- In a hand-worked sushi folder, it pulls the last plate over the roll while the plate before it is raised.
- Datum: the raised plate's hinge, y to the rear, z up.
- Fixed pivot on the side cheek: (−11.4, −9).
- Moving pivot on the last plate: (−37, 13) when open and (2, 22) when the roll is closed square.
- Both pivots are 3.97 mm shoulders, 2.5 mm long.
- It moves in a gap of 2.6 mm between the cheek and the plate's end piece.
- Pull of up to about 50 N, once for each roll.
- Touched by sticky rice, and washed daily.
- One at each end of the folder, 400 a year.

Both positions of the moving pivot lie 33.8 mm from the fixed one, so a rigid bar of that length closes the roll square. Any error in it tilts the last plate, so the two eyes are reamed after laser cutting, to 4.02 mm. That leaves 0.05 mm on the shoulders.

The bar is 2 mm stainless 304, which keeps 0.3 mm free on each side in the gap. It is 7 mm wide and grows to 8.8 mm round the eyes, where 2.4 mm of metal is left on either side of the hole. At 50 N the stress there is 50 / (2 × 2.4 × 2) = 5 MPa. Stiffness in handling, not strength, sets the width. A non-stick coat lets the rice wash off. The eyes are plugged while it is sprayed, because a coat of 0.025 mm on their walls would take up the whole 0.05 mm.

The model, in build123d:

```python
"""Pull link, lying flat: the origin is in the fixed pivot's eye, x runs to the moving pivot's eye, and z goes through the sheet.

The pivots' places below are (y, z) in the whole machine; the brief's datum is FRONT_HINGE there."""

import math
from build123d import *

def bearing_to(start, end):
    return math.degrees(math.atan2(end[1] - start[1], end[0] - start[0]))


SHEET = 2
UNIT_TOP = 142
ROLL = 35
PLATE_Z = UNIT_TOP + SHEET
CASSETTE_Y = -42
BACK_HINGE, FRONT_HINGE, LID_HINGE = ((CASSETTE_Y + k * ROLL / 2, PLATE_Z) for k in (1, -1, -3))
PIVOT_BORE = 4.02
HORN, ANCHOR_DOWN = (2, 13), 9  # the pull link's pins: on the last plate, and on the cheek, where it gives a square
ANCHOR_AHEAD = (ROLL * (sum(HORN) - ANCHOR_DOWN) + 2 * HORN[1] * ANCHOR_DOWN) / (ROLL + 2 * HORN[0])
PULL_FROM, PULL_TO = (FRONT_HINGE[0] - ANCHOR_AHEAD, PLATE_Z - ANCHOR_DOWN), (LID_HINGE[0] - HORN[0], PLATE_Z + HORN[1])


def circles(d, *points):
    """Holes in the sketch at hand."""
    with Locations(*points):
        Circle(d / 2, mode=Mode.SUBTRACT)


def slot(start, end, width, mode=Mode.SUBTRACT):
    with Locations(((start[0] + end[0]) / 2, (start[1] + end[1]) / 2)):
        SlotCenterToCenter(math.dist(start, end), width, rotation=bearing_to(start, end), mode=mode)


length = math.dist(PULL_FROM, PULL_TO)
width = 7
far_hole = PIVOT_BORE

with BuildPart() as bar:
    with BuildSketch():
        slot((0, 0), (length, 0), width, Mode.ADD)
        for x, d in ((0, PIVOT_BORE), (length, far_hole)):
            with Locations((x, 0)):
                Circle(d / 2 + 2.4)
            circles(d, (x, 0))
    extrude(amount=SHEET)

result = bar.part
```
